This is the fixed frame in which a robotic mower's cutter rises 40 mm. x and y count from the spindle, y forward; z from the tops of six screw bosses at (±37, 51), (±58, -22), (±42, -61).

- Collar below: 109 mm outside, top at z -2. A rubber bead, 104 mm across its centre line, is squeezed on it.
- Cutter body: 57 mm, passes through the middle.
- Two rods, 8 x 90 mm, at (±48, -44), tops at z 75. The cutter's bushes land round them at z 3.
- Lead screw at (0, -49): bearing 15 x 5 mm, z 4 to 9, 120 N downward.
- Motor plate at z 18.7: screws at (18.4, -42.8), (-18.1, -54.8), (10.4, -79.8). The lead screw pushes it upward with up to 120 N when the cutter is driven down.
- Pinion at (18.4, -62.8): underside at z 9; it must not drop off its 4 mm shaft.
- Height sensor: one screw at (-34, 37), z 20.

Damp air, grease. 20,000 a year.

Rods, screw, motor and seal must keep their places to one another, so one stiff piece carries them all. Glass-filled PA6 bears the press fits and grease, and injection moulding gives posts of four different heights at once.

A 3 mm plate lies flat on the six bosses and presses the rubber bead evenly. Three lugs reach down outside the collar and keep the guide from shifting sideways or rearward by more than about 0.3 mm. None stands behind the collar, so forward only the 3.9 mm screws in their 4.5 mm holes hold it, also to 0.3 mm.

The rods stand 18 mm deep in bosses that hang below the plate. Draft would let them lean, so their holes are cored small and reamed parallel to 7.95 mm, a press fit.

A ring with a 58 mm bore stands about 1 mm clear of the tapering cutter all round. The bushes have only 0.15 mm of play on the rods, so the rods feel a knock first; in a hard one the ring stops the cutter after that 1 mm and limits how far they bend. Five ribs tie it to the plate.

The bearing sits in a round boss, on a shoulder that takes the screw's 120 N. Three posts carry the motor plate, with its 120 N upward, and a fourth the sensor. A hollow post ends 0.4 mm under the pinion, so that it cannot drop off.

The part in CadQuery (millimetres):

```python
"""Guide. It carries the slide rods and the drive. Three lugs locate it on the collar below, sideways and rearward; its ring stands clear of the cutter body, and stops it in a hard knock.
x and y from the spindle, z from the ground: the tops of the six screw bosses, z 0 in the brief, are at z 108 here."""

import math
import cadquery as cq

TUB_WALL = 3
COLLAR_R = 52
COLLAR_Z = 106
CUP_R = 28.5
GUIDE_Z, GUIDE_TOP = COLLAR_Z + 2, COLLAR_Z + 13
SLIDE_RODS = [(48, -44), (-48, -44)]
SLIDE_D = 8
SLIDE_Z = 93
SLIDE_BOSS = 13.4
SLIDE_SEAT = SLIDE_D - 0.05
GUIDE_SCREWS = [(side * x, y) for x, y in ((37, 51), (58, -22), (42, -61)) for side in (1, -1)]  # all round the rubber bead
LEAD_Y = -49
LEAD_BEARING_Z = 112
GEAR_Z = 118
MODULE = 1
WHEEL_TEETH = 26
PINION_TEETH = 20
PINION_AT = (0.8 * MODULE * (WHEEL_TEETH + PINION_TEETH) / 2, LEAD_Y - 0.6 * MODULE * (WHEEL_TEETH + PINION_TEETH) / 2)
PLATE_Z = 126.7
PLATE_SCREWS = [(0, 20), (-36.5, 8), (-8, -17)]
HOME_AT, HOME_Z = (-23, 37), 128
GUIDE = [(38, 59), (57, 42), (66, -26), (56, -61), (17, -88)]
CORNER_R = 1.2
CLEAR = 4.5
SMALL_PILOT = 2.3
SMALL_BOSS = 6.5


def tan(degrees):
    return math.tan(math.radians(degrees))


def post(at, z0, z1, d, lean=0.6):
    """A boss or a core pin, d across at z0 and narrowing toward z1."""
    height = abs(z1 - z0)
    cone = cq.Solid.makeCone(d / 2, d / 2 - height * tan(lean), height, cq.Vector(at[0], at[1], z0), cq.Vector(0, 0, 1 if z1 > z0 else -1))
    return cq.Workplane(obj=cone)


def rib(a, b, z0, z1, thick=2.0, lean=0.6):
    """A rib along x from a to b, so thick at its root z0."""
    less = 2 * abs(z1 - z0) * tan(lean)
    return (
        cq.Workplane("XY", origin=((a + b) / 2, 0, z0))
        .rect(b - a, thick)
        .workplane(offset=z1 - z0)
        .rect(b - a - less, thick - less)
        .loft(ruled=True)
    )


def turned(*profile):
    """A round body from its half section (r, z)."""
    return cq.Workplane("XZ").polyline(profile).close().revolve(360, (0, 0, 0), (0, 1, 0))


def about_spindle(body, degrees):
    return body.rotate((0, 0, 0), (0, 0, 1), degrees)


plate_screws = [(PINION_AT[0] + x, PINION_AT[1] + y) for x, y in PLATE_SCREWS]
base, bore, pilot = GUIDE_Z + 3, CUP_R + 0.5, COLLAR_R + TUB_WALL - 0.1
home = (HOME_AT[0] - 11, HOME_AT[1])

lug = turned(
    (pilot, GUIDE_Z), (pilot + 0.05, GUIDE_Z - 4), (pilot + 0.8, GUIDE_Z - 5), (pilot + 2.3, GUIDE_Z - 5), (pilot + 2.4, GUIDE_Z)
).intersect(rib(50, 60, GUIDE_Z, GUIDE_Z - 6, 12))

r = SLIDE_SEAT / 2  # a rod lands on the drill's cone
rod_seat = turned(
    (0, base), (r + 0.45, base), (r, base - 0.45), (r, SLIDE_Z + 0.27), (2.5, SLIDE_Z - 0.6), (2.5, SLIDE_Z - 3), (0, SLIDE_Z - 3)
)

# plate
corners = [(-x, y) for x, y in GUIDE] + [(x, y) for x, y in reversed(GUIDE)]
outline = cq.Sketch().polygon(corners + corners[:1]).vertices().fillet(8)
guide = cq.Workplane("XY", origin=(0, 0, GUIDE_Z)).placeSketch(outline).extrude(base - GUIDE_Z, taper=1)

# ring, bosses, ribs and lugs
guide = guide.union(post((0, 0), GUIDE_Z + 1, GUIDE_TOP, 2 * bore + 6))
guide = guide.union(post((0, LEAD_Y), GUIDE_Z + 1, LEAD_BEARING_Z + 5, 20))
for p in plate_screws:
    guide = guide.union(post(p, GUIDE_Z + 1, PLATE_Z, SMALL_BOSS + 0.4))
guide = guide.union(post(home, GUIDE_Z + 1, HOME_Z, SMALL_BOSS + 0.4))
guide = guide.union(post(PINION_AT, GUIDE_Z + 1, GEAR_Z - 1.4, 8.6).cut(post(PINION_AT, GEAR_Z - 1.4, base, 5)))  # keeps the pinion on its shaft
for a in (0, 60, 90, 120, 180):
    guide = guide.union(about_spindle(rib(bore + 1, 50, GUIDE_Z + 1, base + 6), a))
for a in (-5, 90, 185):
    guide = guide.union(about_spindle(lug, a))
for p in SLIDE_RODS:
    guide = guide.union(post(p, GUIDE_Z, SLIDE_Z - 2.5, SLIDE_BOSS + 0.4))

# the roots of ring, ribs and bosses on the plate, not the plate's own rim
guide = guide.edges().filter(
    lambda e: abs(e.Center().z - base) < 0.01 and (e.IsClosed() or math.hypot(e.Center().x, e.Center().y) < 55)
).fillet(CORNER_R)
guide = guide.edges().filter(
    lambda e: abs(e.Center().z - GUIDE_Z) < 0.01 and e.IsClosed()
).fillet(CORNER_R)  # not at the lugs, which fit the collar

# bore and rod seats
guide = guide.cut(turned((0, GUIDE_Z), (bore, GUIDE_Z), (bore + 0.1, GUIDE_TOP - 0.8), (bore + 0.8, GUIDE_TOP), (0, GUIDE_TOP)))
for x, y in SLIDE_RODS:
    guide = guide.cut(rod_seat.translate((x, y, 0)))

seat = turned(
    (0, base), (6, base), (6, LEAD_BEARING_Z), (7.46, LEAD_BEARING_Z), (7.49, LEAD_BEARING_Z + 4.5), (7.9, LEAD_BEARING_Z + 5), (0, LEAD_BEARING_Z + 5)
)  # 696 bearing
guide = guide.cut(seat.translate((0, LEAD_Y, 0)))

# screw holes and pilots
guide = guide.cut(cq.Workplane("XY", origin=(0, 0, GUIDE_Z)).pushPoints(GUIDE_SCREWS).circle(CLEAR / 2).extrude(base - GUIDE_Z))
for p in plate_screws:
    guide = guide.cut(post(p, PLATE_Z, base, SMALL_PILOT + 0.1, 0.5))
guide = guide.cut(post(home, HOME_Z, base, SMALL_PILOT + 0.1, 0.5))

result = guide
```
